- Where a feeder frame overhangs forward from two posts, this part spreads the load of the screws into the frame's 4 mm deck sheet.
- Datum: the post's axis; u toward the machine's middle, v to the rear; it lies on the deck.
- The post, 50 mm square, ends under the deck in a cap with two M8 threads at u 0, v ±13.
- A 50 mm square cross tube is welded under the deck. It starts at u 28, 3 mm clear of the post.
- A side bracket is to be welded on top, at the outer edge: it covers everything beyond u −17, and must be held 12 mm above the deck.
- Load: a forward moment of 60 N m at each post, shocks included.
- 1,200 a year, two in each machine.

The weak place is the 3 mm gap between post and cross tube, where only the 4 mm deck sheet carries the moment. A plate welded on top bridges it.

The side bracket asks for 12 mm of height, so the pad is 12 mm S235. At equal width it is 27 times as stiff as the deck sheet, and no separate spacer is needed.

It is 80 × 50 mm. Inward it reaches u 55 and so laps the cross tube by 27 mm. Outward it ends flush with the post at u −25, which leaves a strip 8 mm wide for the bracket's weld.

Two 9 mm holes, 26 mm apart, pass the M8 screws. If the frame tips about the post's front face, the rear screw has a lever of 38 mm: 60 / 0.038 = 1.6 kN, well within an M8. The piece is a flat laser-cut blank with 5 mm corners and drilled holes, and one shape serves both posts.

CAD program (FreeCAD, mm):

```python
"""Mast pad. It stiffens the feeder frame's deck from the cross tube to the screws in the post, and carries the side bracket's rear end.
The origin lies on the post's axis, on top of the deck. x points outward, so u = -x."""

import FreeCAD as App
import Part
from FreeCAD import Vector

CLEAR = {3: 3.4, 4: 4.5, 5: 5.5, 6: 6.6, 8: 9, 10: 11}  # clearance holes, by thread


def grid(xs, ys, about=(0, 0)):
    return [(about[0] + x, about[1] + y) for x in xs for y in ys]


def both(v):
    return v, -v


MAST_W = 50
TUBE_CORNER = 5
CAP_SCREWS, PAD_L, PAD_T = grid([0], both(13)), 80, 12


def punch(shape, d, points):
    """Round holes through the plate."""
    return shape.cut([Part.makeCylinder(d / 2, PAD_T + 2, Vector(x, y, -1)) for x, y in points])


pad = Part.makeBox(PAD_L, MAST_W, PAD_T, Vector(MAST_W / 2 - PAD_L, -MAST_W / 2, 0))
corners = [e for e in pad.Edges if e.BoundBox.ZLength > PAD_T / 2]
pad = pad.makeFillet(TUBE_CORNER, corners)
pad = punch(pad, CLEAR[8], CAP_SCREWS)

result = pad
Part.show(result)
```
